- Top rail along one side of a robot's frame; the removable top deck rests on it.
- Datum: the middle of the beam's length, at the top deck's underside, 335 from the robot's centreline.
- It is welded between two 40 mm square posts whose facing sides are 484 apart. These close its ends.
- The deck is held by two M5 screws from above, at 150 either side of the middle. They are undone at every battery change.
- Batteries are lifted out beside it: stay at least 310 from the centreline.
- Worst load: 300 N sideways at mid-length, from someone leaning.
- Two a year, painted, indoor use.

Sawn box section of 40 × 40 × 3 in S235 meets the posts flush and leaves 315 to the centreline, 5 more than the batteries need. As a simply supported beam it sees 300 × 484 / 4 = 36 N m, about 8 MPa.

A 3 mm wall is thin for M5 threads that are used often. Two 7 mm holes in the top face take blind rivet nuts instead, which are fitted from outside and have room in the hollow.

The posts seal both ends. Gas heated by the last weld escapes through the still open nut holes and three 6 mm holes in the outer side, at the middle and 190 either way.

CAD program (CadQuery, mm):

```python
"""Side beam. The origin is in the middle of the tube, 20 below the top deck's underside; z is up and the outer side looks toward -y."""

import cadquery as cq

RIVET_NUT_D = 7

TUBE, TUBE_WALL, TUBE_R = 40, 3, 5
POST_X = 262
SPAN_X = 2 * POST_X - TUBE
VENT_X = 158
VENT_D = 6
TOP_SCREW_X = 150


def box_tube(length, w=TUBE, h=TUBE, wall=TUBE_WALL, r=TUBE_R):
    """Along x, about its middle."""
    outer = cq.Workplane("XY").box(length, w, h).edges("|X").fillet(r)
    inner = (
        cq.Workplane("XY")
        .box(length, w - 2 * wall, h - 2 * wall)
        .edges("|X")
        .fillet(r - wall)
    )
    return outer.cut(inner)


part = (
    box_tube(SPAN_X)
    .copyWorkplane(cq.Workplane("XY", origin=(0, 0, TUBE / 2)))
    .pushPoints([(-TOP_SCREW_X, 0), (TOP_SCREW_X, 0)])
    .circle(RIVET_NUT_D / 2)
    .cutBlind(-TUBE_WALL)
    .copyWorkplane(cq.Workplane("XZ", origin=(0, -TUBE / 2, 0)))
    .pushPoints([(-VENT_X - 32, 0), (0, 0), (VENT_X + 32, 0)])
    .circle(VENT_D / 2)
    .cutBlind(-TUBE_WALL)
)

result = part
```
